The scrap door of a cable stripping machine shuts against this part, and the door's latch cam hooks behind it. Taking depths from the cabinet's front face and widths from the latch-side edge of the doorway, the corner post behind has its front face 22 mm deep and its near side 6.7 mm outside the edge, with the corner between them rounded to 3 mm; the door's rim, 1.5 mm thick, comes to rest 17.2 mm deep and 2 mm inside the edge; and the cam, 18 mm wide, turns with its front face 22.5 mm deep and its tip 1 mm outside the edge. A 200 N pull at the handle of the locked door puts about 170 N on the part through the cam, and 150 are needed a year.

Between the door's rim and the post there are 4.76 mm, so a plate of just that thickness, welded flat to the post, stops the door and leaves the cam 0.5 mm free behind it. No fold or spacer is needed.

The plate is 38 mm wide. About 20 mm lie on the flat of the post for welding, and 8 mm reach into the doorway, so that the rim lands fully on it and the cam hooks behind 9 mm.

The cam pulls the plate forward, off the post, so the weld has to hold it. It runs along the plate's outer edge, 33.5 mm from the middle of the contact, and along the top and bottom ones to where the post's corner begins to round. If only a strip of the cam's own 18 mm of width carried the pull, back to the weld on the outer edge, the stress would be 170 x 33.5 / (18 x 4.76² / 6) = 84 MPa, which mild steel takes easily. The height of 80 mm gives the rim a long landing and the weld its length.

It is laser-cut with 3 mm corners and powder coated with the cabinet.

The part in build123d (millimetres):

```python
"""Door keeper.

x runs from the outer edge, 30 outside the doorway's edge, toward the doorway; z runs backward from the face that the door's rim meets, 17.24 deep; y = 0 is level with the latch's axis.
"""

from build123d import *

TAPPED_T = 4.76
KEEPER_W = 38
KEEPER_H = 80
KEEPER_T = TAPPED_T
UP = (0, 0, 1)
BACK = (0, 1, 0)
RIGHT = (1, 0, 0)


def outline(*corners):
    """A sketch through corners (u, v), or (u, v, radius) where they are rounded."""
    with BuildSketch() as sketch:
        Polygon(*[c[:2] for c in corners], align=None)
        for u, v, radius in (c for c in corners if len(c) > 2):
            fillet(sketch.vertices().sort_by_distance((u, v, 0))[0], radius)
    return sketch.sketch


def prism(sketch, axis, start, end, mode=Mode.ADD):
    """Extrudes a sketch along x (drawn in y, z), y (drawn in x, z) or z."""
    plane, way = {"x": (Plane.YZ.offset(start), RIGHT), "y": (Plane.XZ.offset(-start), BACK), "z": (Plane.XY.offset(start), UP)}[axis]
    extrude(plane * sketch, amount=end - start, dir=way, mode=mode)


def window(u0, u1, v0, v1, *radius):
    return outline((u0, v0, *radius), (u1, v0, *radius), (u1, v1, *radius), (u0, v1, *radius))


with BuildPart() as keeper:
    prism(window(0, KEEPER_W, -KEEPER_H / 2, KEEPER_H / 2, 3), "z", 0, KEEPER_T)

result = keeper.part
```
